A waiter robot's arms look human but hide a steel tube, 20 mm square, that carries all the load; this part is the left half of such an arm's cover, used on both arms, so 400 a year. With lengths forward from the shoulder's vertical axis and heights from the floor, the tube comes down on that axis, bends forward with a 60 mm radius and runs level with its middle at 867 mm, ending 375 mm ahead. Rubber buffers 20 mm across stand on the tube at 150 and 360 mm and must be changed from above with the cover closed, the rack's underside lies at 897 mm from 100 mm onward, and the cover's upper end, at 1,075 mm, disappears in a puffed sleeve. Two round ribs, 4 mm thick, are glued to the tube and to the inside of the cover, and hold it: one of 82.7 mm lies level at a height of 1,043 mm, and one of 58.7 mm stands upright 217 mm ahead, with its middle at 858 mm.

Nothing here carries load, so I choose a light shell: 2.5 mm ABS, vacuum-formed and trimmed on a router. At 400 a year a forming tool is cheap enough, and an injection mould this long is not.

The arm is split along its upright middle plane. All sections are ovals that are tallest there, so each half pulls off its tool sideways. The arm is symmetrical about that plane, and one left half fits both arms. A seam of 0.19 mm is left for glue.

The upper arm is 88 mm across and slopes 10° forward. The forearm narrows to a wrist and then widens into a flat hand, which ends about 440 mm ahead and covers the tube's end. Its top stays under 897 mm.

Two notches, 32 mm wide, are cut into the top edge. They leave 6 mm on each side of a buffer, so it can be unscrewed with the arm closed.

CAD program (FreeCAD, mm):

```python
"""Arm left half: the half toward +x, which serves on both arms. Forward is -y, z = 0 is the floor, and the z axis is the shoulder's."""

import math
import FreeCAD as App
import Part
from FreeCAD import Vector

SEAM = 0.19
ARM_SLOPE = 10
ARM_WALL = 2.5
ARM_TOP_Z, ARM_RIB_Z, FOREARM_Z, ELBOW_R = 1075, 1043, 856, 50
ARM = [(0, 41.5, 41.5, 0), (80, 41.5, 41.5, 0), (185, 38.5, 38.5, 0), (255, 36, 36, 0), (330, 32.5, 32, 0), (380, 29.5, 29.5, 2), (420, 29.5, 29.5, 2),  # rows of the inside: run along the arm, half width, half depth, lift off the axis; the hand follows
       (470, 30, 23, 5), (530, 38, 21, 6), (570, 37, 19, 8), (602, 29, 14, 11), (619, 17, 9, 12), (625, 5, 3, 12)]
BUFFER_U = (150, 360)
SADDLE_W, SADDLE_Z, SADDLE_R = 32, (881, 877), 6


def blend(rows, s):
    """The row at the share s of the way through the rows, on curves that never overshoot them."""
    run, slopes = trend(rows)
    k = min(max(sum(r <= s * run[-1] for r in run) - 1, 0), len(run) - 2)
    h = run[k + 1] - run[k]
    t = (s * run[-1] - run[k]) / h
    return [(1 + 2 * t) * (1 - t) ** 2 * a + t * (1 - t) ** 2 * h * p + t * t * (3 - 2 * t) * b + t * t * (t - 1) * h * q for a, b, p, q in zip(rows[k], rows[k + 1], slopes[k], slopes[k + 1])]


def trend(rows):
    """The distance run at each row, and the slope of each size there."""
    steps = [math.hypot(b[0] - a[0], max(abs(v - u) for u, v in zip(a[1:4], b[1:4]))) for a, b in zip(rows, rows[1:])]
    rates = [[(v - u) / h for u, v in zip(a, b)] for a, b, h in zip(rows, rows[1:], steps)]
    run = [0]
    for step in steps:
        run.append(run[-1] + step)
    return run, [rates[0], *([2 * p * q / (p + q) if p * q > 0 else 0 for p, q in zip(a, b)] for a, b in zip(rates, rates[1:])), rates[-1]]


def arm_spot(row, turn):
    """A point on a section of the arm, whose axis slopes forward, turns at the elbow and runs on level."""
    run, wide, deep, lift = row
    slope = math.radians(ARM_SLOPE)
    top = ARM_TOP_Z + 10
    straight = (top - FOREARM_Z) / math.cos(slope) - ELBOW_R * math.tan(math.pi / 4 - slope / 2)
    way = min(slope + max(run - straight, 0) / ELBOW_R, math.pi / 2)
    reach = (ARM_RIB_Z - top) * math.tan(slope) + min(run, straight) * math.sin(slope) + ELBOW_R * (math.cos(slope) - math.cos(way)) + max(run - straight - ELBOW_R * (math.pi / 2 - slope), 0)
    z = top - min(run, straight) * math.cos(slope) - ELBOW_R * (math.sin(way) - math.sin(slope))
    across = lift + deep * math.sin(turn)
    return Vector(wide * math.cos(turn), -reach - across * math.cos(way), z + across * math.sin(way))


def skin(rows, out=0.0, spot=arm_spot, rings=64, spots=16):
    """A smooth solid through the rows, or the one that lies a wall's thickness outside or inside it."""
    sections = []
    for i in range(rings):
        before, row, after = [blend(rows, i / (rings - 1) + step) for step in (-0.004, 0, 0.004)]
        turns = [2 * math.pi * (k + 0.5) / spots for k in range(spots)]
        normals = [(spot(row, t + 0.02) - spot(row, t - 0.02)).cross(spot(after, t) - spot(before, t)).normalize() for t in turns]
        points = [spot(row, t) + n * out for t, n in zip(turns, normals)]
        if i in (0, rings - 1):  # the ends are flat
            axis = (spot(row, 0) - spot(row, math.pi)).cross(spot(row, 1) - spot(row, -1)).normalize()
            level = sum(p.dot(axis) for p in points) / spots
            points = [p + axis * (level - p.dot(axis)) for p in points]
        curve = Part.BSplineCurve()
        curve.interpolate(Points=points, PeriodicFlag=True, Parameters=[float(k) for k in range(spots + 1)])
        sections.append(Part.Wire([curve.toShape()]))
    return Part.makeLoft(sections, True, False, False, 8)


def saddles():
    """Notches in the top of forearm and hand, through which the buffers are screwed in and out."""
    notches = []
    for u, z in zip(BUFFER_U, SADDLE_Z):
        notch = Part.makeBox(120, SADDLE_W, 30, Vector(-60, -u - SADDLE_W / 2, z))
        notches.append(notch.makeFillet(SADDLE_R, [e for e in notch.Edges if e.Length > 100]))
    return notches


def arm_shell():
    below_top = Part.makeBox(200, 800, ARM_TOP_Z - 600, Vector(-100, -600, 600))
    shell = skin(ARM, ARM_WALL).common(below_top)
    shell = shell.cut(skin(ARM))
    for notch in saddles():
        shell = shell.cut(notch)
    return shell


half = arm_shell().common(Part.makeBox(100, 900, 600, Vector(SEAM / 2, -650, 550)))

result = half
Part.show(result)
```
